- Holds the nib of a dry-erase marker, closes the front of its barrel and gives the cap something to seal on.
- Lengths run forward from the barrel's front end.
- Barrel: 14.7 mm across at the end. Its bore is 12 mm for the first 3 mm, held at most 0.17 mm under that size and never over, then steps out to 12.7 mm behind a ledge. The ink reservoir ends at -7 mm; the joint must be tight and permanent.
- Nib: head 4.5 mm across and 9.5 long, then a 3 mm shank that runs back into the reservoir. The nib is pushed in from the front, last of all, and stands out 6 mm.
- Writing pushes it back with about 5 N. Air must get in as ink leaves.
- Cap: a thin cup slides over the front, its mouth at 21.5 mm when closed, and is wanted to lap it by 2.5 mm. Its bore is 7.55 mm behind a lead-in of 0.6 mm and narrows by 0.5 degrees a side. Elsewhere the cap clears 14.5 mm.
- One per marker, 200,000 a year.

The cap's cup fixes the length: its mouth at 21.5 mm plus 2.5 mm of lap puts the tip at 24 mm. The last 4.5 mm taper only slightly, to 7.5 mm, so just past its lead-in the cup grips with 0.12 mm of interference. That fades to none 0.2 mm short of the tip, which leaves a seal about 1.9 mm long.

I choose polypropylene, which stands the ink and gives enough to snap. It is injection moulded, with two jaws round the barb at the back. That barb is 0.3 mm high; it squeezes through the barrel's seat and springs out behind the ledge. Ahead of it the shank is 0.08 mm larger than the seat, with up to 0.17 mm of tolerance, only upward, while the seat's runs only downward, so it always grips. A collar 13.6 mm across stops on the barrel's end.

The nib's head presses into a 4.2 mm bore and its shoulder stops on a ledge 3.5 mm deep. Writing at 5 N loads that ledge to under 1 MPa. A groove 0.8 mm wide leaves 0.4 mm beside the nib, so air can replace the ink.

CAD program (OpenSCAD, mm):

```openscad
// Marker nose. The coloured cone that grips the nib's head and stops its shoulder; its shank seals in the spigot. z = 0 is the barrel's end.

$fn = 96;
eps = 0.01;

// height of snap beads, chamfers, play of parts that are laid in
SNAP = 0.3;
LEAD_IN = 0.3;
SLIP = 0.15;
SPIGOT_BORE = 12;
SEAT_LONG = 3;
SEAT_DRAFT = 0.04;
NOSE_D = 13.6;
NOSE_TIP_D = 7.5;
NOSE_LONG = 24;
NIB_D = 4.5;
PLUG_GRIP = 0.08;
NOSE_SHANK = 7;
BEAD_END = 3.9;
// a groove beside the nib lets air in as ink leaves
NIB_GRIP = 0.3;
NIB_VENT = 0.4;
NIB_SHANK_D = 3;
NIB_SEAT = 3.5;

r = SPIGOT_BORE / 2;
tip = NOSE_TIP_D / 2;
bore = (NIB_D - NIB_GRIP) / 2;
way = (NIB_SHANK_D + SLIP) / 2;
shank = r + PLUG_GRIP / 2;
ledge = SEAT_LONG + 0.05;
step = NOSE_LONG - 5;
stop = NOSE_LONG - NIB_SEAT;

// A profile of (r, z) turned about z.
module turned(profile) {
    rotate_extrude() polygon(profile);
}

module nose() {
    difference() {
        turned([
            [r - 0.4, -NOSE_SHANK],
            [r + SNAP, -BEAD_END],
            [r + SNAP, -ledge],
            [shank, -ledge],
            [shank - SEAT_DRAFT, 0],
            [NOSE_D / 2, 0],
            [tip + 1, step],
            [tip + 0.2, step + 0.5],
            [tip, NOSE_LONG],
            [NIB_D / 2 + LEAD_IN, NOSE_LONG],
            [bore, NOSE_LONG - 3 * LEAD_IN],
            [bore, stop],
            [way, stop],
            [way, step],
            [tip - 0.6, step - 2],
            [r - 1.3, 0],
            [r - 1.2, -NOSE_SHANK]
        ]);
        translate([NIB_VENT + NIB_GRIP / 2, -NIB_VENT, step - 2])
            cube([bore, 2 * NIB_VENT, NOSE_LONG - step + 2 + eps]);
    }
}

nose();
```
